This housing joins a lockable ball joint to the forearm of a medical arm. Yearly need: 150.

Datum: ball centre, z toward the forearm.
- Cap: 50 x 1 male thread from z = 5 to 11, then a 48.3 mm skirt.
- Lever plate: 48.3 mm, pressed toward +z with 1,800 N; its back is at z = 25.3. A 2.5 mm pin through it, at 19.5 mm radius, must be held. A groove in its rim, 0.5 mm deep from z = 20.8 to 24.5, is open to the room in front of the piston.
- Piston: 29 mm with an O-ring, needing room to z = 37.9. Its gap at z = 26.2 must be readable from outside with a wire gauge.
- Forearm: end face at z = 48, with an M10 x 1 hole on the axis, through which gas at 0.85 MPa arrives, and two 2.5 mm pins 8.3 mm to each side, at right angles to the lever plate's pin.

The room in front of the piston must breathe. The joint carries 7 N m. Keep the outside under 60 mm; it is wiped down after use.

The neighbours are coaxial, so this is a turned part in 6061-T6, bored from one side: thread, 48.4 mm for the lever plate, a step at z = 25.3 that takes the 1,800 N, and the 29 mm cylinder. Just behind the step the cylinder is 0.7 mm wider, so that the O-ring never crosses the edge of the gauge hole.

The forearm offers a thread on the axis. I fasten from inside with a hollow bolt that also lets in the gas. Its head sits in a 20 mm recess, on a floor 5.4 mm thick. Two pin holes in the back face stop rotation.

Outside, 56 mm leaves 3 mm round the thread, tapering to 1.2 mm at the mouth. Behind the band it tapers to a 23 mm neck; there the cylinder's inner corner keeps about 2.2 mm of wall. A 2.5 mm gauge hole and a 2 mm vent, which meets the groove in the lever plate's rim, let the springs' room breathe. It is anodised.

The part in CadQuery (millimetres):

```python
"""Elbow housing."""

from math import cos, radians, sin, tan
import cadquery as cq

GRIP = 0.02  # a bought pin's seat is reamed so much under the pin
EDGE = 0.3  # small chamfer
POINT = 0.5 / tan(radians(59))  # height of a 118 degree drill point, in diameters
FINE = 1  # pitch of all fine threads
CLEARANCE = {2: 2.4, 2.5: 2.9, 3: 3.4, 4: 4.5, 5: 5.5, 6: 6.6, 10: 10.5}  # ISO 273
DOWEL_D, DOWEL_L, DOWEL_IN = 2.5, 6, 3.5  # diameter of all pins, length of the forearm's two, and how deep these and the lever plate's pin are pressed
VENT_D = 2
GAUGE_D, GAUGE_Z = 2.5, 8.1  # a wire gauge reads the stroke from outside, with the joint built and locked: shim it to `stroke` or 0.1 more, and again when it has grown to 1.8
PLATE_BACK = 7.2
SPRING_SEAT = 8.8


class FULL_STACK:  # 220 N locked, 240 N at full stroke
    fitted, count = 0.75, 10


class ELBOW:  # 455 N at 0.69 MPa; 1800 N hold 11 N m when wet, at a friction of 0.1
    od, face, thread, step = 56, 5, 50, 11.5
    pack, bore, piston, crown, reserve, stack = 18.1, 48.4, 29, 2, 1.5, FULL_STACK


GAUGE_ANGLE = 150
GUIDE_PIN_R = 19.5
ELBOW_VENT_Z = 23.5
ELBOW_VENT_ANGLE = 20
ELBOW_BAND = (9, 28)
ELBOW_NECK = 23
ELBOW_DOWEL_AT = 8.3
BOLT_M = 10
BOLT_SEAT = 42.6
BOLT_ROOM = 20
FOREARM_REAR = 48


def polar(r, angle, z=0):
    return cq.Vector(r * cos(radians(angle)), r * sin(radians(angle)), z)


def drilled(at, out, d, depth, point=True):
    """The tool for a hole whose mouth is at `at` and looks toward `out`; it ends in the drill's point, or flat (through holes too)."""
    tool = (
        cq.Workplane("XZ")
        .polyline([(0, 2), (d / 2, 2), (d / 2, -depth), (0, -depth - point * POINT * d)])
        .close()
        .revolve(360, (0, 0), (0, 1))
    )
    return tool.val().moved(cq.Plane(at, normal=out).location)


def dowel_hole(at, out, depth=DOWEL_IN, grip=GRIP):
    return drilled(at, out, DOWEL_D - grip, depth + 0.6)


def stack_end(j):
    return SPRING_SEAT + j.stack.count * j.stack.fitted


def piston_back(j):
    return stack_end(j) + j.crown


def cylinder_floor(j):
    return j.pack + piston_back(j) + j.reserve


def ball_cavity(j):
    """The thread, the step that bears the lever plate, and the piston's bore; that is relieved until past the gauge hole, to spare the O-ring."""
    thread_relief = j.step - 1.5 * FINE
    step, relief = j.pack + PLATE_BACK, j.pack + GAUGE_Z + GAUGE_D / 2 + 0.15
    return (
        cq.Workplane("XZ")
        .polyline([
            (0, j.face),
            (j.thread / 2, j.face),
            (j.thread / 2, thread_relief),
            (j.thread / 2 + 0.1, thread_relief),
            (j.thread / 2 + 0.1, j.step),
            (j.bore / 2 + EDGE, j.step),
            (j.bore / 2, j.step + EDGE),
            (j.bore / 2, step),
            (j.piston / 2 + 0.35, step),
            (j.piston / 2 + 0.35, relief),
            (j.piston / 2, relief + 0.8),
            (j.piston / 2, cylinder_floor(j)),
            (0, cylinder_floor(j)),
        ])
        .close()
        .revolve(360, (0, 0), (0, 1))
    )


def gauge_hole(j, wall, angle):
    """It looks into the gap between lever plate and piston, and vents the springs' room."""
    return drilled(polar(wall, angle, j.pack + GAUGE_Z), polar(1, angle), GAUGE_D, wall - j.piston / 2, point=False)


j, (rear, front) = ELBOW, ELBOW_BAND
floor = (0, 0, cylinder_floor(j))

housing = (
    cq.Workplane("XZ")
    .moveTo(ELBOW_NECK / 2, FOREARM_REAR)
    .lineTo(0, FOREARM_REAR)
    .lineTo(0, j.face)
    .lineTo(j.thread / 2 + 1.2, j.face)
    .lineTo(j.od / 2, rear)
    .lineTo(j.od / 2, front - 0.6)
    .lineTo(j.od / 2 - 0.6, front)
    .lineTo(j.od / 2 - 1.4, front)
    .lineTo(j.od / 2 - 1.4, front + 1)
    .lineTo(ELBOW_NECK / 2 + 3, FOREARM_REAR - 7)
    .sagittaArc((ELBOW_NECK / 2, FOREARM_REAR), 0.7)
    .close()
    .revolve(360, (0, 0), (0, 1))
    .cut(ball_cavity(j))
    .cut(gauge_hole(j, j.od / 2, GAUGE_ANGLE))
    .cut(drilled(polar(j.od / 2, ELBOW_VENT_ANGLE, ELBOW_VENT_Z), polar(1, ELBOW_VENT_ANGLE), VENT_D, j.od / 2 - j.bore / 2 + 1, point=False))
    .cut(drilled(floor, (0, 0, -1), BOLT_ROOM, BOLT_SEAT - cylinder_floor(j), point=False))
    .cut(drilled(floor, (0, 0, -1), CLEARANCE[BOLT_M], FOREARM_REAR, point=False))
    .cut(dowel_hole((GUIDE_PIN_R, 0, j.pack + PLATE_BACK), (0, 0, -1)))
)
for side in (1, -1):
    housing = housing.cut(dowel_hole((0, side * ELBOW_DOWEL_AT, FOREARM_REAR), (0, 0, 1), DOWEL_L - DOWEL_IN + 0.2, grip=0))

result = housing
```
